This part holds the idler at the front end of the toothed belt that moves a microplate reader's plate carrier, inside a chamber at up to 45 °C; 1,200 are needed a year. The idler's axle lies across the belt, 32.05 mm above a flat stage, and is 10.5 mm long with an M3 screw through it; the idler has flanges 18 mm across, the outer one 9.5 to 10.4 mm from the face that the axle is screwed against; the belt's middle runs 6 mm from the face that the axle is screwed against, and each of its two runs is assumed to pull rearward with 20 N. The chamber's front wall is 11.4 mm ahead of the axle, and on the idler's side of that face a guide runner passes 20.5 mm away and the carrier sweeps the space from 13 to 23 mm above the stage, up to 9 mm from the face.

The two belt runs pull the axle with 40 N, 32.55 mm above the stage. An angle of 3 mm aluminium sheet, laser cut and bent once, is enough for that.

The upright stands parallel to the belt, so it takes the pull edgewise. Turned across the belt, the same strip would bend over its 3 mm thickness. The foot, twisted between bend and screws, sees the most, at worst 40 x 31 / 54 mm³ = 23 MPa. The 20 mm width also leaves 1.4 mm to the front wall.

The axle's screw goes into an M3 thread in the upright, six turns deep, so there is no nut behind it.

The foot points under the idler and ends 18 mm from the face, 2.5 mm short of the passing runner. Its two screws sit 13 mm out and 10 mm apart. There a hex key reaches them from above, past the end of the idler and on either side of the axle screw's head.

The axle's thread sits 32.55 mm above the stage, 0.5 mm higher than the brief has it. The idler's outer flange hangs over the carrier's path, and at the brief's height it would clear it by only 32.05 - 9 - 23 = 0.05 mm, which a bent angle can't hold, so the carrier could catch on it. Now it clears it by 0.55 mm. That covers a bend that is 0.25 mm low and leans by 1°, which drops the flange by another 0.2 mm. The belt takes up so small a step.

CAD program (CadQuery, mm):

```python
"""Idler bracket."""

import cadquery as cq

CLEAR = {3: 3.4, 4: 4.5, 6: 6.6}
FLOOR = 44
TRAY_R = 4
GUIDES = {12: (8, 13, 27, 45.4, 20, 20, 25), 9: (6.5, 10, 20, 28.9, 10, 15, 20)}  # MGN12H, MGN9C: rail, height, width, length, hole pitches
STAGE_Z, STAGE_T = FLOOR + GUIDES[12][1], 6
CARRIER_Z = STAGE_Z + STAGE_T + GUIDES[12][1]
PULLEY_R = 5.35
BELT_T = 1.4
BELT_RUN = PULLEY_R + BELT_T / 2
BRACKET_T = 3
CLAMP_T = 3
IDLER_FOOT = [(-13, -5), (-13, 5)]
CARRIER_T = 10
IDLER_LIFT = 0.5  # keeps the idler's outer flange off the carrier
Y_AXLE_Z = CARRIER_Z + CARRIER_T + CLAMP_T + BELT_RUN - STAGE_Z - STAGE_T + IDLER_LIFT


def make_idler_bracket():
    top = Y_AXLE_Z + 7
    bend_z = BRACKET_T + TRAY_R
    bracket = (
        cq.Workplane("XZ")
        .moveTo(-18, 0)
        .lineTo(-TRAY_R, 0)
        .tangentArcPoint((BRACKET_T, bend_z), relative=False)
        .lineTo(BRACKET_T, top)
        .lineTo(0, top)
        .lineTo(0, bend_z)
        .tangentArcPoint((-TRAY_R, BRACKET_T), relative=False)
        .lineTo(-18, BRACKET_T)
        .close()
        .extrude(10, both=True)
    )
    axle_hole = cq.Workplane("YZ", origin=(0, 0, Y_AXLE_Z)).circle(3 / 2).extrude(BRACKET_T)
    foot_holes = cq.Workplane("XY").pushPoints(IDLER_FOOT).circle(CLEAR[3] / 2).extrude(BRACKET_T)
    return bracket.cut(axle_hole).cut(foot_holes)


result = make_idler_bracket()
```
